This slide carries a floating plate: it moves along Y, and the plate twists on it. Datum: the ball race below, z = 0; a fixed face lies at z = 14.

- Inside: a steel slide 34.95 mm along X and 31 mm along Y, its corners rounded to 4.2 mm radius. Travel on it is ±2 mm along Y, with built-in stops.
- Outside: the plate, from z = 6 to 14, with a 50 mm bore. It has pockets 18.4 mm wide on the diagonals, reaching 35.5 mm from the centre, with floors at z = 10.75. Hard anodising then adds 0.025 mm to each of the plate's faces.
- The plate must turn ±2°, stop there, and not lift. One pocket alone may pull up with 70 N.
- A ball cage with a 53.4 mm bore lies below z = 4.5 and lags up to 1.4 mm behind.
- Plungers 3.9 mm round pass at z = 10 on both axes, swinging ±2°.
- Four 2 mm pins are carried on two opposite diagonals, 29.3 mm out and 6 mm to each side. They reach down into the plate, with 9 N on each.
- Greased; 60 a year.

One piece has to be a slide, a pivot and a hold-down. I turn the pivot from phosphor bronze tube, which runs well on the steel slide inside, and mill the rest.

The journal is 49.9 mm round, with 0.1 mm of play in the plate, of which anodising leaves 0.05 mm, and 1.75 mm to the cage, more than the 1.4 mm lag. The window is 35 × 35 mm: it guides along X and stops after 2 mm along Y. Its corners leave 1.9 mm of wall.

Four ears, 16 mm wide and 3 mm thick, reach to 34 mm radius in the plate's pockets. Their sides stop the twist at 2°, and their undersides clear the pocket floors by 0.15 mm, or 0.1 mm once the plate is anodised. With 70 N at its tip an ear bends with 70 × 11 = 770 N·mm, or 32 MPa. In the 1.9 mm wall below, over the same 16 mm, that is at most 80 MPa.

The pins are pressed into 1.98 mm holes in two of the ears. Between each hole and the ear's side 8 − 6 − 0.99 = 1.0 mm is left, the thinnest place. Notches 6.5 mm wide and 6.2 mm deep pass the plungers.

The model, in CadQuery:

```python
"""Y slide. Slides along Y on the X slide. The middle plate twists on its rim; its ears hold the plate down and end the twist."""

import math
import cadquery as cq

FLOAT = 2
END_PLAY = 0.1
COATED_PLAY = 0.1
LEAD_IN, EDGE = 0.5, 0.3  # chamfer at the journal's foot; how far the cut between the ears runs below their undersides
HOUSING_H = 93
PLATE_T = 5
PEDESTAL_H = 17
WAIST_W = 26
RACE_T = 3
THRUST_T = 1
BALL_D = 5
SLIDE_WALL = 2.5
SLIDE_OUT_R = 4
JOURNAL_D = 50
NOTCH_H = 6.2
NOTCH_NARROW = 6.5
EAR_D = 68
EAR_W = 16
EAR_T = 3
EAR_ROOT_D = 46
EAR_ROOT_R = 2.2
TWIST_R = 29.5
TWIST_SPRING_L = 10
TWIST_PIN_D = 2
TWIST_PIN_HOLE_D = 1.98
MIDDLE_T = 8
FOOT_Z = HOUSING_H + PLATE_T
RACE_Z = FOOT_Z + PEDESTAL_H
SLIDE_Z = RACE_Z + RACE_T
MIDDLE_Z = SLIDE_Z + BALL_D + THRUST_T
BLOCK_Z = MIDDLE_Z + MIDDLE_T
SLIDE_H = BLOCK_Z - END_PLAY - SLIDE_Z
X_SLIDE_L = WAIST_W + 2 * FLOAT + 2 * SLIDE_WALL
X_SLIDE_W = WAIST_W + 2 * SLIDE_WALL
TWIST_PIN_R = math.hypot(TWIST_R, TWIST_SPRING_L / 2)
TWIST_PIN_ANGLE = math.degrees(math.asin((TWIST_SPRING_L + TWIST_PIN_D) / 2 / TWIST_PIN_R))


def turned(x, y, angle):
    c, s = math.cos(math.radians(angle)), math.sin(math.radians(angle))
    return (x * c - y * s, x * s + y * c)


TWIST_SIDES = (45, 225)
TWIST_PINS = [turned(TWIST_PIN_R, 0, a + s * TWIST_PIN_ANGLE) for a in TWIST_SIDES for s in (1, -1)]

top = cq.Workplane("XY", origin=(0, 0, SLIDE_H))


def ears(height):
    return (
        top.rect(EAR_D + 2, EAR_W).extrude(-height)
        .union(top.rect(EAR_W, EAR_D + 2).extrude(-height))
        .union(top.circle(EAR_ROOT_D / 2).extrude(-height))
        .edges("|Z")
        .filter(lambda e: math.hypot(e.Center().x, e.Center().y) < JOURNAL_D / 2)
        .fillet(EAR_ROOT_R)
        .rotate((0, 0, 0), (0, 0, 1), 45)
    )


between_ears = top.circle(EAR_D).extrude(-EAR_T - EDGE).cut(ears(EAR_T + EDGE))
opening = (
    cq.Workplane("XY")
    .rect(X_SLIDE_L, X_SLIDE_W + 2 * FLOAT)
    .extrude(SLIDE_H)
    .edges("|Z")
    .fillet(SLIDE_OUT_R)
)

result = (
    cq.Workplane("XY")
    .circle((JOURNAL_D - COATED_PLAY) / 2)
    .extrude(SLIDE_H - EAR_T)
    .faces("<Z")
    .edges()
    .chamfer(LEAD_IN)
    .union(top.circle(EAR_D / 2).extrude(-EAR_T))
    .cut(between_ears)
    .cut(opening)
    .cut(top.rect(EAR_D, NOTCH_NARROW).extrude(-NOTCH_H))
    .cut(top.rect(NOTCH_NARROW, EAR_D).extrude(-NOTCH_H))
    .copyWorkplane(top)
    .pushPoints(TWIST_PINS)
    .hole(TWIST_PIN_HOLE_D)
)
```
